A cantilever arm, one of two that hold upright power units (PDUs) behind a rack. Datum: the seat plane, and the middle of an upright line on it.

- Seat: two 4.17 mm studs at ±9 mm on the line, with 11.9 mm flange nuts; or two M6 screws at ±15.875 mm, on a strip 25 mm wide.
- PDU backs: an upright plane square to the seat, 9 mm beside the line; the PDUs lie on the line's side.
- Four places for PDUs 60 mm wide, within 315 mm of the seat. Stud tips stand 11 mm out.
- PDU buttons: heads 14.2 to 17.7 mm, shanks 6.35 to 11 mm, 2.5 mm under the head. On and off by hand.
- Other devices: pairs of M6 screws, 28.5 mm apart vertically.
- Load: 25 N in each of the three outer places.
- Must also work upside down.
- Dry rooms; black; 4,000 a year, no dedicated die set.

Working upside down asks for symmetry about the level middle plane, so each keyhole has a neck above and below. The 25 mm centre passes the largest head; the 12 mm neck takes the largest shank and holds the smallest head. At 68 mm pitch, four fit in 286 mm.

The arm is 1.9 mm cold-rolled steel of the S355 class, turret punched, bent on a press brake and powder coated. Its 8 mm flanges stiffen the web where the keyholes leave little of it, and turn away from the PDUs. They stop short of the foot, so that its bend is made in flat sheet. That neck is weak sideways: it yields at about 35 N on the tip.

In the foot, separate stud and screw holes would leave only 1.3 mm between them. Each pair becomes one slot, 6.6 mm at the outer end for M6 and 4.6 mm at the inner end, which locates the stud.

The M6 threads run into 1.5 mm collars, for 2.7 full turns.

The part in CadQuery (millimetres):

```python
"""Arm. PDU face on z = 0, the foot's sole on x = 0; flanges toward +z, foot toward -z."""

import cadquery as cq

T = 1.9  # 14 gauge
BEND_R = 1.6  # inside all bends
STUD_ROWS = 18
ARM_L, ARM_H, FLANGE = 286, 56.5, 8
TIP_R = 1.5  # the flanges' corners at the free end
NECK_L, NECK_H = 21, ARM_H - 2 * (BEND_R + T)
FOOT_L, FOOT_OFFSET = 17.5, 9  # from the PDU face to the foot's tip, and to its slots
SLOT_W = 4.6  # the slots' narrow inner ends locate the arm on its studs
FRAME_ROWS, FRAME_HOLE = 31.75, 6.6  # EIA-310: their outer ends take two M6 screws on an enclosure's frame
KEYS, KEY_FIRST, KEY_PITCH = 4, 43.5, 68
KEY_D, KEY_NECK, KEY_BLEND = 25, 12, 4  # for PDU buttons with heads of 14.2 to 17.7, on shanks of 6.35 to 11
KEY_L = 40
FIX_D = 6
FIX_ROWS, FIX_OFFSET = 28.5, 30.5  # a pair beyond each keyhole
COLLAR_D, COLLAR_H = FIX_D + T, 1.5  # extruded into the channel, as the sheet alone is too thin for the thread
MOUTH_D, MOUTH_ANGLE = 8.5, 120  # where the extrusion draws the PDU face in
KEYHOLES = [(KEY_FIRST + i * KEY_PITCH, 0) for i in range(KEYS)]
FIX_HOLES = [(x + FIX_OFFSET, j * FIX_ROWS / 2) for x, _ in KEYHOLES for j in (1, -1)]


def channel(length, height, leg):
    """Sheet along x with both edges bent up; its back lies on z = 0."""
    return (
        cq.Workplane("XY")
        .box(length, height, leg, centered=(False, True, False))
        .edges("|X and <Z")
        .fillet(BEND_R + T)
        .faces("<X or >X or >Z")
        .shell(-T)
    )


def keyhole():
    """A PDU button's head passes the middle, and its shank drops into whichever neck points down."""
    necks = cq.Workplane("XY").slot2D(KEY_L, KEY_NECK, 90).extrude(T)
    return (
        cq.Workplane("XY")
        .circle(KEY_D / 2)
        .extrude(T)
        .union(necks)
        .edges("|Z")
        .filter(lambda e: KEY_NECK / 2 < abs(e.Center().y) < KEY_D / 2)
        .fillet(KEY_BLEND)
    )


def foot_slot():
    """A clearance hole for a frame screw, and a narrow slot from it along -y that ends round the stud."""
    reach = (FRAME_ROWS - STUD_ROWS) / 2
    narrow = cq.Workplane("YZ").center(-reach / 2, 0).slot2D(reach + SLOT_W, SLOT_W).extrude(T)
    return (
        cq.Workplane("YZ")
        .circle(FRAME_HOLE / 2)
        .extrude(T)
        .union(narrow)
        .edges("|X")
        .filter(lambda e: -FRAME_HOLE / 2 < e.Center().y < 0)
        .fillet(SLOT_W / 2)
    )


arm = channel(ARM_L - NECK_L, ARM_H, FLANGE).translate((NECK_L, 0, 0))
arm = arm.edges(">X and >Z").fillet(TIP_R)

# Neck and slotted foot
root = (
    cq.Workplane("XZ")
    .moveTo(0, -FOOT_L)
    .lineTo(T, -FOOT_L)
    .lineTo(T, -BEND_R)
    .tangentArcPoint((T + BEND_R, 0), relative=False)
    .lineTo(NECK_L, 0)
    .lineTo(NECK_L, T)
    .lineTo(BEND_R + T, T)
    .tangentArcPoint((0, -BEND_R), relative=False)
    .close()
    .extrude(NECK_H / 2, both=True)
)
slot = foot_slot().translate((0, FRAME_ROWS / 2, -FOOT_OFFSET))
arm = arm.union(root).cut(slot).cut(slot.mirror("XZ"))

# Keyholes
key = keyhole()
for x, y in KEYHOLES:
    arm = arm.cut(key.translate((x, y, 0)))

# Tapped collars, their mouths drawn in on the PDU face
collars = cq.Workplane("XY", origin=(0, 0, T)).pushPoints(FIX_HOLES).circle(COLLAR_D / 2).extrude(COLLAR_H)
pdu_face = cq.Workplane(cq.Plane(origin=(0, 0, 0), xDir=(1, 0, 0), normal=(0, 0, -1)))
arm = (
    arm.union(collars)
    .copyWorkplane(pdu_face)
    .pushPoints(FIX_HOLES)
    .cskHole(FIX_D, MOUTH_D, MOUTH_ANGLE)
)

result = arm
```
